The start button of a window robot sits in a square surround on the handle, and I need the cap that the finger presses.

Measure down from the top of the surround. Its opening is 13.5 mm square with 1.4 mm corners, and 1.7 mm deep. Behind it the space widens to 17.4 mm square. On the same centre line, 4.8 mm down, is the tip of a switch plunger 3.5 mm in diameter. It moves 0.3 mm at 3.5 N.

The cap goes in from behind, must not fall out or rattle far, and must never hold the switch down. People lay the robot on its back, where it rests on the surround, so nothing of the cap may stand above that face. Wet fingers and sun are normal. Quantity: 50,000 a year.

A small moulding of UV-stabilised ABS is enough for a 3.5 N press, and it can be coloured in the mass. Plain ABS would fade and turn brittle in the sun.

The cap is 13 mm square, which leaves 0.25 mm a side in the opening. Its top lies 0.4 mm below the surround while the cap rests on the plunger. A 16 mm flange, 1.1 mm thick, catches behind the 13.5 mm opening. It stops 0.35 mm short of the surround: the cap rests on the plunger without being clamped against it. With the robot on its back the cap drops through that 0.35 mm, and its top is then only 0.05 mm below the surround. This still keeps the robot's weight off it, but the 1.65 mm from flange to top must be held to +0/-0.1 mm, and the surround's 1.7 mm to 0.05 mm.

From the underside of the 1.4 mm top, a cross of two 1.2 mm ribs reaches down to the plunger. The cross is 4.4 mm wide, so it covers the 3.5 mm tip even when the cap shifts sideways. Hollowing the cap round the cross keeps the walls even. The ribs as drawn are too thick for a clean face, though: 1.2 mm is 86% of the top's 1.4 mm, where about 60% is the usual limit, so a sink can show above the cross. Thin them to 0.8 mm before the mould is cut; that is still ample for 3.5 N. The mould parts at the flange, and the top edge has a 0.5 mm radius for the finger.

The model, in FreeCAD:

```python
"""Button. Z points out of the robot, toward the finger; the top of the surround (the bezel) is at Z = 72.4."""

import math

import FreeCAD as App
import Part
from FreeCAD import Vector

DRAFT = 0.6
TOP_Z = 72
BUTTON = 13
BEZEL_TOP, BUTTON_SUNK = TOP_Z + 0.4, 0.4  # laid on its back, the robot rests on the bezel
BUTTON_PLAY = 0.35
BUTTON_FLANGE_Z = TOP_Z - 1.3 - BUTTON_PLAY
BOARD_THICK = 1.6
PANEL_Z = 61
PANEL_TOP = PANEL_Z + BOARD_THICK


def pad(width, length, radius, z):
    x, y = width / 2 - radius, length / 2 - radius
    corners = [Vector(x, y, z), Vector(-x, y, z), Vector(-x, -y, z), Vector(x, -y, z)]
    if not radius:
        return Part.makePolygon(corners + corners[:1])
    arcs = [Part.makeCircle(radius, corner, Vector(0, 0, 1), 90 * i, 90 * i + 90) for i, corner in enumerate(corners)]
    edges = []
    for arc, following in zip(arcs, arcs[1:] + arcs[:1]):
        edges += [arc, Part.makeLine(arc.Vertexes[-1].Point, following.Vertexes[0].Point)]
    return Part.Wire(edges)


def pull(width, length, radius, start, end, draft=DRAFT):
    """Extrudes a pad from one level to another; it narrows by the draft on its way."""
    inset = abs(end - start) * math.tan(math.radians(draft))
    far_radius = radius - inset if radius else 0
    near = pad(width, length, radius, start)
    far = pad(width - 2 * inset, length - 2 * inset, far_radius, end)
    return Part.makeLoft([near, far], True, True)


def level(part, z):
    return [edge for edge in part.Edges if all(abs(vertex.Z - z) < 0.01 for vertex in edge.Vertexes)]


flange, top = BUTTON_FLANGE_Z, BEZEL_TOP - BUTTON_SUNK
button = pull(BUTTON, BUTTON, 1.2, flange, top, 1)
button = button.makeFillet(0.5, level(button, top))
button = button.fuse(pull(BUTTON + 3, BUTTON + 3, 2, flange, flange - 1.1))
button = button.cut(pull(BUTTON - 2.8, BUTTON - 2.8, 0.8, flange - 1.1, top - 1.4, 1))
button = button.multiFuse([
    pull(4.4, 1.2, 0, top - 1.4, PANEL_TOP + 5),
    pull(1.2, 4.4, 0, top - 1.4, PANEL_TOP + 5),
]).removeSplitter()

result = button
Part.show(result)
```
